- Datum: the point where a suspension tube's axis meets this part's outer face; x across, y up the face.
- The part joins the tube's socket to two webs that carry a rover's steering unit and wheel.
- Outer face: socket flange 46 square, with a pilot 22.8 in diameter and 3 long, four M4 clearance holes at (±17, ±17) and a 3 mm dowel at (0, 18.5).
- Inner face: two webs, 8 thick, stand edge-on at x ±17, from y −39 to 22.5, with M4 threads in their edges at (±17, ±17).
- A base plate, 56 wide, lies just below y −39.
- A cable goes through the middle in a rubber bush, 23 outside and 18 inside.
- Load: the wheel pulls with up to 208 N at the ground, 365 mm below the datum, and carries up to 275 N, 98 mm outboard of it: 76 + 27 = 103 N m.
- Outdoors, in grit. Eight a year.

103 N m on screws 34 mm apart is 103 / (2 × 0.034) = 1.5 kN a screw. The webs stand right behind both rows of screws, so the plate is squeezed between socket and webs and hardly bends.

It is a flat piece of 7075-T6, 6 mm thick, laser-cut. Folding it up from the base plate would save a piece, but 7075 takes no tight bend.

The middle hole is 23 mm. The socket's pilot fills half its depth and centres the tube; the other 3 mm hold the cable's bush. The dowel's hole is reamed together with the socket, set square on its pilot, so the dowel fixes this plate's turn on the tube. The screw holes, at 4.5 mm, only clamp. They leave the webs 0.25 mm of play each way, 24 mm from the middle, so the steering axis can lean by 0.25 / 24 = 0.6°. Before the screws are tightened, the base plate is therefore set parallel to this plate's lower edge.

The plate is 56 mm wide, like the base plate. It ends at y −38.5, just short of that plate, so the webs alone carry the load down.

CAD program (CadQuery, mm):

```python
"""Corner upright."""

import cadquery as cq

CLEAR = {2.5: 2.9, 3: 3.4, 4: 4.5, 5: 5.5, 6: 6.6, 8: 9, 10: 11}  # clearance holes
SOCKET_HOLES = [(x, y) for x in (17, -17) for y in (17, -17)]
SOCKET_PILOT = 23
SOCKET_DOWEL = (0, 18.5)
PLATE_T = 6
PLATE_HALF = 28
UPRIGHT_RISE, UPRIGHT_DROP = 25, 38.5


def make_corner_upright():  # a piece of its own, since 7075 takes no tight bend
    plate = (
        cq.Workplane("XY")
        .moveTo(0, (UPRIGHT_RISE - UPRIGHT_DROP) / 2)
        .rect(2 * PLATE_HALF, UPRIGHT_RISE + UPRIGHT_DROP)
        .extrude(PLATE_T)
    )
    plate = plate.edges("|Z").edges("<Y").fillet(1)
    plate = plate.edges("|Z").edges(">Y").fillet(2)
    return (
        plate.faces(">Z")
        .workplane(origin=(0, 0, PLATE_T))
        .pushPoints(SOCKET_HOLES)
        .hole(CLEAR[4])
        .pushPoints([SOCKET_DOWEL])
        .hole(3)
        .pushPoints([(0, 0)])
        .hole(SOCKET_PILOT)
    )


result = make_corner_upright()
```
